- Keeps dust out between a servo motor's rear casting and the flat rim of its domed cover.
- Datum: motor axis; angles anticlockwise from the right, y up.
- Cover edge: a circle of R 41, joined above the axis by a block 69.4 mm wide that reaches y = 41.3.
- Opening in the casting: R 37, widened above the axis to 64.6 mm across and y = 38.2. Round screw bosses, 8 mm across, stand into it; ribs 3.2 mm wide join the upper two to its top edge.
- Four M4 screws at R 37, at 60, 120, 222 and 318°, draw the faces to about 0.8 mm apart.
- Air to 40 °C outside, warmer at the casting; traces of oil.
- The cover comes off for encoder service.
- 4,000 a year, one per motor.

A flat joint with an irregular outline suits a sheet gasket better than a cord in a groove, and a steel-rule die cuts it in one stroke. Nitrile stands the oil. It is 1 mm thick, so closing to 0.8 mm squeezes it by 20%.

The rim follows the cover outside and the opening inside. Each screw has a pad with 3.1 mm of rubber beyond the 4.5 mm hole; the boss backs 1.75 mm of it. At the two lower screws the pad is a swelling of the rim, and the seal runs on the inner side of the screw. At the two upper ones the rim passes outside the screw; the pad hangs from it on a neck 3.2 mm wide, over the rib, and seals round the hole.

The two upper screws pass through closed holes. At the two lower ones the cover's edge is only 1.75 mm from the hole, a strip that would tear when the gasket is handled. There I open the hole outward as a notch; nothing is lost, since the sealing line lies inside it.

CAD program (build123d, mm):

```python
"""Cover gasket."""

import math
from build123d import *

DRAFT = 1.5
REAR_L = 34.5
ROOM_R = 37
ROOM_HALF = 32.3
ROOM_TOP = 38.2
ROOM_DRAFT = 1.2
EARTH_R = 31.5
EARTH_ANGLE = 190
EARTH_POST_D = 8.6
COVER_R = 41
COVER_HALF = 34.7
COVER_SCREW_R, COVER_SCREWS = 37, (60, 120, 222, 318)
COVER_BOSS_D = 8
COVER_RIB_W = 3.2
GASKET_T = 1
CLEAR = {2.5: 2.9, 3: 3.4, 4: 4.5}  # clearance holes


def polar(radius, angle):
    return radius * math.cos(math.radians(angle)), radius * math.sin(math.radians(angle))


def ring_of(radius, angles, z=0):
    return [(*polar(radius, angle), z) for angle in angles]


def lean(depth, degrees=DRAFT):
    """What a drafted diameter gains over a depth."""
    return 2 * depth * math.tan(math.radians(degrees))


def rear_room(z, shoulders):
    """The casting's opening, which meets the cover at z = -REAR_L: round, with bosses for the cover screws; shoulders widen it above the axis."""
    inset = lean(z + REAR_L, ROOM_DRAFT) / 2 + (0 if shoulders else 0.1)
    with BuildSketch(Plane.XY.offset(z)) as room:
        Circle(ROOM_R - inset)
        if shoulders:
            Rectangle(2 * (ROOM_HALF - inset), ROOM_TOP - inset, align=(Align.CENTER, Align.MIN))
            with Locations(*ring_of(COVER_SCREW_R, COVER_SCREWS[:2])):
                Rectangle(COVER_RIB_W + 2 * inset, ROOM_TOP, align=(Align.CENTER, Align.MIN), mode=Mode.SUBTRACT)
        else:
            with PolarLocations(EARTH_R + 1, 1, EARTH_ANGLE):
                Circle(EARTH_POST_D / 2 + inset, mode=Mode.SUBTRACT)
        with Locations(*[Rot(0, 0, angle) * Pos(COVER_SCREW_R, 0) * Rot(0, 0, 90 - angle if shoulders and angle < 180 else 0) for angle in COVER_SCREWS]):
            Circle(COVER_BOSS_D / 2 + inset, mode=Mode.SUBTRACT)
        fillet([v for v in room.vertices() if is_corner(v, room.edges())], 0.8)
    return room.sketch


def is_corner(vertex, edges):
    ways = [e.tangent_at(end) for e in edges for end in (0, 1) if (e.position_at(end) - vertex.center()).length < 1e-4]
    return len(ways) == 2 and abs(ways[0].dot(ways[1])) < 0.999


def cover_outline():
    with BuildSketch() as plate:
        Circle(COVER_R)
        with Locations((0, (COVER_R + 0.3) / 2)):
            RectangleRounded(2 * COVER_HALF, COVER_R + 0.3, 4)
        fillet([v for v in plate.vertices() if is_corner(v, plate.edges())], 5)
    return plate.sketch


with BuildPart() as gasket:
    extrude(cover_outline(), GASKET_T)
    extrude(rear_room(-REAR_L, True).moved(Pos(0, 0, REAR_L)), GASKET_T, mode=Mode.SUBTRACT)
    with BuildSketch():
        with Locations(*ring_of(COVER_SCREW_R, COVER_SCREWS)):
            Circle(CLEAR[4] / 2 + 3.1)
        add(cover_outline(), mode=Mode.INTERSECT)
    extrude(amount=GASKET_T)
    with BuildSketch():
        for angle in COVER_SCREWS:  # holes at the top, open notches where the rim is narrow
            with Locations(polar(COVER_SCREW_R + (0 if angle < 180 else 3), angle)):
                Circle(CLEAR[4] / 2) if angle < 180 else SlotCenterToCenter(6, CLEAR[4], angle)
    extrude(amount=GASKET_T, mode=Mode.SUBTRACT)

result = gasket.part
```
